The spray pump hangs under the nose of the helicopter, and this part carries it from the front leg hoop.

Datum: the middle of the hoop's underside, between two M5 screws 38 mm apart across the machine. The hoop is 25 mm wide there, and its underside slopes up toward the front by 10 degrees. The pump's flat top must lie level, 64 mm below the datum, with its centre 115 mm ahead. Its four M4 holes form a rectangle, 56 mm fore and aft by 44 mm across. Above the pump hangs a hot silencer, 90 mm in diameter, whose lowest line runs crosswise 123 mm ahead of the datum and 47 mm below it. Leave room for a heat shield between them.

Pump, strainer and shield weigh 0.46 kg together. Landings reach 3 g. The rotor shakes everything once and twice a turn at 1,300 rpm, 22 and 43 Hz. Wet with chemicals; 120 a year.

The pump's face is lower than the hoop, further forward and at another angle, so one strip with two folds reaches it. I laser cut 5052-H32, which takes tight folds and resists the wet.

From the sloping tab the strip folds down by 65 degrees, runs forward and down at 55 degrees, and folds back to level. The inner radius equals the 4 mm thickness. It is 60 mm wide, 8 mm beyond the pump's holes on each side. Its upper face stays 13 mm under the silencer, which leaves room for the shield.

Strength is easy: the strip lies under the hoop and hangs on its two screws, so 13.5 N at 3 g, 115 mm ahead of them, makes 1.55 N m on the 131 mm³ left beside their holes, or 12 MPa. Shaking sets the thickness. The load's middle lies about 85 mm below the hoop, so as the strip bends, the pump swings fore and aft as well as up and down. Along that path a 3 mm strip would give about 9 N/mm, which makes 22 Hz, right on the rotor's first. So the strip is 4 mm thick: that makes it (4/3)³ or 2.37 times as stiff, about 21 N/mm, and with 0.46 kg on it about 34 Hz, between the rotor's 22 and 43. I ask the shield's designer for spacers of 5 mm instead of 6, so that the pump's 16 mm screws reach right through their nuts. The estimate needs a shake test.

The part in build123d (millimetres):

```python
"""Pump bracket, where it sits in the helicopter: x runs forward from the mast, y to the left, z up from the skids' underside. The brief's datum is at x = 169.1, y = 0, z = 211.9."""

import math
from collections import namedtuple
from build123d import *

X, Y, Z = Vector(1, 0, 0), Vector(0, 1, 0), Vector(0, 0, 1)
PITCH = {2.5: 0.45, 3: 0.5, 4: 0.7, 5: 0.8, 6: 1.0}  # ISO coarse threads
CLEAR = {3: 3.4, 4: 4.5, 5: 5.5, 6: 6.6}  # ISO 273 clearance holes
LEAD_IN = 0.4
SKID_D = 16
FOOT_X = 205
LEG_LEAN = 10
LEG_THICK = 8
LEG_TOP = 211
HOOP_SCREWS = (-19, 19)
PUMP_X, PUMP_Z, PUMP_SCREWS, BRACKET_THICK, BRACKET_WIDE = 284, 148, [(x, y) for x in (-28, 28) for y in (-22, 22)], 4, 60  # at 3 mm thick the pump would swing at 22 Hz, with the rotor
Bore = namedtuple("Bore", "kind d at along depth through")


def sin(a):
    return math.sin(math.radians(a))


def cos(a):
    return math.cos(math.radians(a))


def at(origin, z=Z, x=None):
    """The place whose origin, z axis and x axis are given."""
    return Location(Plane(Vector(origin), x_dir=x, z_dir=z))


def point(place, *p):
    return (place * Location(Vector(*p))).position


def way(place, v):
    return point(place, v) - place.position


def drill(d, start, along, depth, through=True):
    return Bore("drill", d, Vector(start), Vector(along).normalized(), depth, through)


def bore_solid(b):
    r, air = b.d / 2, 3 if b.kind != "seat" else 0.01
    mouth = [(r + LEAD_IN, -air), (r + LEAD_IN, 0), (r, LEAD_IN)] if b.kind == "seat" else [(r, -air)]
    floor = [(r, b.depth), (0, b.depth)]
    if not b.through and b.kind in ("tap", "ream"):  # the drill goes deeper than the tap or reamer
        core, extra = (r - PITCH[b.d] / 2, 2 * PITCH[b.d]) if b.kind == "tap" else (r - 0.05, 1)
        floor = [(r, b.depth), (core, b.depth), (core, b.depth + extra), (0, b.depth + extra)]
    side = Face(Wire.make_polygon([(x, 0, z) for x, z in [(0, -air), *mouth, *floor]]))
    return Solid.revolve(side, 360, Axis.Z).moved(at(b.at, b.along))


def drilled(blank, holes=(), profile=None):
    """The blank with its holes. The piece remembers blank, holes and turned profile."""
    with BuildPart() as piece:
        add(blank)
        for hole in holes:
            add(bore_solid(hole), mode=Mode.SUBTRACT)
    part = piece.part
    part.blank, part.holes, part.profile = blank, list(holes), profile
    return part


def route(start, heading, normal, moves):
    """The centre line of a piece bent in one plane. A move is a straight's length, or (angle, radius), turning left about normal."""
    p, t, edges = Vector(start), Vector(heading).normalized(), []
    for move in moves:
        if isinstance(move, tuple):
            angle, r = move
            centre = p + normal.cross(t) * math.copysign(r, angle)
            mid, end = (centre + (p - centre).rotate(Axis((0, 0, 0), normal), angle * f) for f in (0.5, 1))
            edges.append(Edge.make_three_point_arc(p, mid, end))
            p, t = end, t.rotate(Axis((0, 0, 0), normal), angle)
        else:
            edges.append(Edge.make_line(p, p + t * move))
            p += t * move
    return Wire(edges)


def bent(path, d=0.0, wall=0.0, flat=None):
    """Rod, tube or flat bar (thickness, width) swept along path = (start, heading, normal, moves)."""
    start, heading, normal, _ = path
    with BuildPart() as piece:
        with BuildSketch(Plane(Vector(start), x_dir=normal.cross(Vector(heading)), z_dir=heading)):
            Rectangle(*flat) if flat else Circle(d / 2)
            if wall:
                Circle(d / 2 - wall, mode=Mode.SUBTRACT)
        sweep(path=route(*path))
    return piece.part


def setback(angle, r):
    """From a bend's start to the corner of its two straights."""
    return r * math.tan(math.radians(abs(angle)) / 2)


HOOPS = [Rot(0, 0, a) * Pos(-FOOT_X, 0, SKID_D / 2) * Rot(0, LEG_LEAN, 0) for a in (0, 180)]  # rear, front


def bracket_path():
    """From under the front hoop down and forward."""
    t, tab, dip, r = BRACKET_THICK, way(HOOPS[1], -X), 55, 1.5 * BRACKET_THICK
    start = point(HOOPS[1], 0, 0, LEG_TOP - (LEG_THICK + t) / 2) - tab * 11
    corner = start + tab * 32
    slope = (corner.Z - PUMP_Z - t / 2) / sin(dip)
    first, second = setback(dip + LEG_LEAN, r), setback(dip, r)
    return start, tab, Y, [32 - first, (dip + LEG_LEAN, r), slope - first - second, (-dip, r), PUMP_X + 38 - corner.X - slope * cos(dip) - second]


holes = [drill(CLEAR[5], point(HOOPS[1], 0, y, LEG_TOP - LEG_THICK / 2), way(HOOPS[1], -Z), BRACKET_THICK) for y in HOOP_SCREWS]
holes += [drill(CLEAR[4], (PUMP_X + x, y, PUMP_Z), Z, BRACKET_THICK) for x, y in PUMP_SCREWS]

result = drilled(bent(bracket_path(), flat=(BRACKET_THICK, BRACKET_WIDE)), holes)
```
